The lidar of a patrol robot stands in a round pedestal. It is fastened from below, where no tool reaches once it is in place. This part joins the two, so that the lidar can be taken off from above and put back at the same heading.

Datum: the pedestal's ledge, z = 0; x forward, mm.
- Pedestal: bore 104.2 above the ledge and 98 below it; rim at z 29. Two M5 set screws point inward at z 5, at 150 and 195 degrees from ahead.
- Lidar: 103 across, 0.83 kg. Its foot has a 1/4-20 centre thread 7.1 deep and two 4 mm dowel holes at y ±44.45. Plugged leads leave it near x -15.
- The lidar's view begins 19 above its foot and must clear the rim.
- Rain is kept out above; jolts from kerbs.
- 20 a year.

The rim stands 29 mm above the ledge and the view begins 19 mm above the foot, so the plate has to lift the lidar by at least 10 mm. I make it exactly 10: the rim then ends where the view begins and shields all of the base.

It is a disc turned from 6061-T6, 104 across, so it drops into the 104.2 bore with little play. A small chamfer below helps it in.

A 6.8 hole in the middle takes the lidar's screw. Two 4 mm holes, 88.9 apart, hold dowels that fix the heading. An 18 mm hole at x -15 lets the leads through with their plugs on.

Two dimples in the edge, 5.5 across and 2 deep, lie at half the thickness, opposite the set screws. The screws press the plate against the far wall of the bore. In the dimples they also stop it from turning or lifting. A 5 mm screw has 0.25 of play each way in a 5.5 dimple, and at a radius of 52 that is 0.28 degrees of heading either way. So at every fitting, the first included, run both screws loosely into the dimples, turn the lidar clockwise until it stops, and hold it there while you tighten them: that brings it back to the same heading.

The model, in build123d:

```python
"""Lidar plate."""

import math
from build123d import *

def outline(corners, grow=0):
    """A flat face through corners (u, v, radius), grown all round by grow."""
    points = [Vector(u, v) for u, v, _ in corners]
    turn = math.copysign(1, sum(a.cross(b).Z for a, b in zip(points, points[1:] + points[:1])))
    ends, edges = [], []
    for k, (_, _, radius) in enumerate(corners):
        a, b = (points[k] - points[k - 1]).normalized(), (points[(k + 1) % len(points)] - points[k]).normalized()
        bend = math.atan2(a.cross(b).Z, a.dot(b))
        at = points[k] + Vector(a.Y + b.Y, -a.X - b.X) * (turn * grow / (1 + a.dot(b)))
        reach = (radius + grow * turn * math.copysign(1, bend)) * math.tan(abs(bend) / 2) if radius else 0
        ends.append((at - a * reach, at + b * reach, a))
    for k, (start, end, way) in enumerate(ends):
        if (start - ends[k - 1][1]).length > 1e-6:
            edges.append(Edge.make_line(ends[k - 1][1], start))
        if (end - start).length > 1e-6:
            edges.append(Edge.make_tangent_arc(start, way, end))
    face = Face(Wire(edges))
    return face if face.normal_at().Z > 0 else -face


def facing(azimuth, at=(0, 0, 0)):
    """The upright plane that faces an azimuth (0 is ahead, -90 the right side); u runs to the right and v upward."""
    a = math.radians(azimuth)
    return Plane(at, x_dir=(-math.sin(a), math.cos(a), 0), z_dir=(math.cos(a), math.sin(a), 0))


def ring_of(radius, count, start=0):
    return [(radius * math.cos(a := math.radians(start + 360 * k / count)), radius * math.sin(a)) for k in range(count)]


def holes(plane, points, d, depth=None):
    with Locations(*[plane * Pos(*point) for point in points]):
        Hole(d / 2, depth)


def lathe(profile):
    """The section through points (radius, z), ready to be revolved about z."""
    return Plane.XZ * outline([(r, z, 0) for r, z in profile])


LIDAR_PLATE = 10
LIDAR_DOWELS, LIDAR_LEAD = ring_of(44.45, 2, 90), (-15, 0)  # foot of a 16-line puck lidar: 1/4-20 thread, dowels 88.9 apart
LIDAR_HOLES = (6.8, 18)  # for its screw, and for the plugs of its leads
LOCK_DIMPLE = (5.5, 2)  # the set screws clock the lidar by these
LOCK_SCREWS = (150, 195)  # azimuths of the set screws, at the back
LIDAR_PLATE_OUTSIDE = [(51.2, 0), (52, 0.8), (52, LIDAR_PLATE)]

with BuildPart() as plate:
    revolve(lathe([(0, 0), *LIDAR_PLATE_OUTSIDE, (0, LIDAR_PLATE)]))
    holes(Plane.XY, [(0, 0)], LIDAR_HOLES[0])
    holes(Plane.XY, LIDAR_DOWELS, 4)
    holes(Plane.XY, [LIDAR_LEAD], LIDAR_HOLES[1])
    for azimuth in LOCK_SCREWS:
        holes(facing(azimuth).offset(LIDAR_PLATE_OUTSIDE[-1][0]), [(0, LIDAR_PLATE / 2)], *LOCK_DIMPLE)

result = plate.part
```
